Two small sensor boards in a stage's steel channel must be kept off its floor, each held by one M2 screw through the board. Measured from the screw, with x across and y along the channel, the first site is flat from x −8.5 to 4 and free from y −9.5 to 12; the second is flat from x −5.5 to 7 and free from y −10.5 to 5, beyond which lie rounded corners, a cable well and the boards' edges. The boards must stand less than 1.5 mm above the floor, since flags pass through their sensors from above and at that height one would strike the connector on the second board; 1,000 spacers a year, indoors.

The spacer has to insulate and to give each board a broad seat, as a single screw holds it. Acetal sheet of 1 mm does both and leaves 0.5 mm between the flag and the second board's connector. It is cut by laser, so the outline costs nothing extra.

The two sites are nearly mirror images, so one piece can serve both. I put the hole off centre: 7 mm to one edge and 4 to the other. At the first site the short side points towards the rounded corner; turned over, the long side fills the 7 mm at the second. Lengthwise it runs from 9 mm behind the screw to 4 in front, which fits both.

That makes a plate of 11 x 13 mm with 1 mm corner radii and a 2.2 mm hole for the M2 screw.

CAD program (CadQuery, mm):

```python
"""Board spacer."""

import cadquery as cq

SPACER_T = 1
BOARD_HOLE = 2.2
SPACER_BOX = (-7, -9, 4, 4)

x0, y0, x1, y1 = SPACER_BOX
thickness = SPACER_T
holes = [(0, 0, BOARD_HOLE)]

piece = (
    cq.Workplane("XY")
    .box(x1 - x0, y1 - y0, thickness, centered=False)
    .translate((x0, y0, 0))
    .edges("|Z")
    .fillet(1)
)
for x, y, d in holes:
    piece = piece.cut(cq.Workplane("XY").center(x, y).circle(d / 2).extrude(thickness))

result = piece
```
